Two batteries stand side by side in a mower that works on 45° banks and may roll over. One part across their tops holds both down. The datum is midway between them, on their top faces.

- Each battery is 77 mm deep, 181 mm wide and 6.2 kg, centred 124 mm to either side.
- The terminals lie ahead of the centre line, starting 20 mm from it, and must not be touched.
- Two upright M6 rods, 224 mm to either side on the centre line, pull this part down.
- Cables cross 38 mm above the batteries.
- Upward load: 180 N from each battery, three times its weight.
- It comes off whenever a battery is changed, with one spanner.
- 1,200 a year.

The rods are 448 mm apart, so the part is a beam that must be stiff yet narrow enough to miss the terminals. Square tube of S235, 20 × 20 × 2 mm, sits flat on the batteries and stays 10 mm clear of the terminals. With a nut on top it still fits under the cables.

With each battery's load taken at its middle, 100 mm inside the rod, bending is 180 × 0.1 = 18 N·m. The tube's modulus is about 725 mm³ with its round corners, so the stress is 25 MPa. A 20 × 5 mm flat bar would see 216 MPa, close to yield.

The tube is sawn 472 mm long, which leaves 12 mm beyond each rod. A 6.6 mm hole goes through both walls at each end. Bending there is nearly nil, so the holes cost no strength.

CAD program (CadQuery, mm):

```python
"""Battery bar. The origin is in the middle of the tube, 10 mm above the batteries' top faces; y runs along the bar."""

import cadquery as cq

CLEAR = {4: 4.5, 5: 5.5, 6: 6.6, 8: 9, 10: 11, 12: 13.5}  # ISO 273 clearance holes
BAR = 20
BAR_WALL = 2
BAR_BOLT_Y = 224
BAR_END = 12

length = 2 * (BAR_BOLT_Y + BAR_END)
bore = (
    cq.Workplane("XY")
    .box(BAR - 2 * BAR_WALL, length, BAR - 2 * BAR_WALL)
    .edges("|Y")
    .fillet(0.5 * BAR_WALL)
)

bar = (
    cq.Workplane("XY")
    .box(BAR, length, BAR)
    .edges("|Y")
    .fillet(1.5 * BAR_WALL)
    .cut(bore)
    .faces(">Z")
    .workplane(origin=(0, 0, 0))
    .pushPoints([(0, -BAR_BOLT_Y), (0, BAR_BOLT_Y)])
    .hole(CLEAR[6])
)

result = bar
```
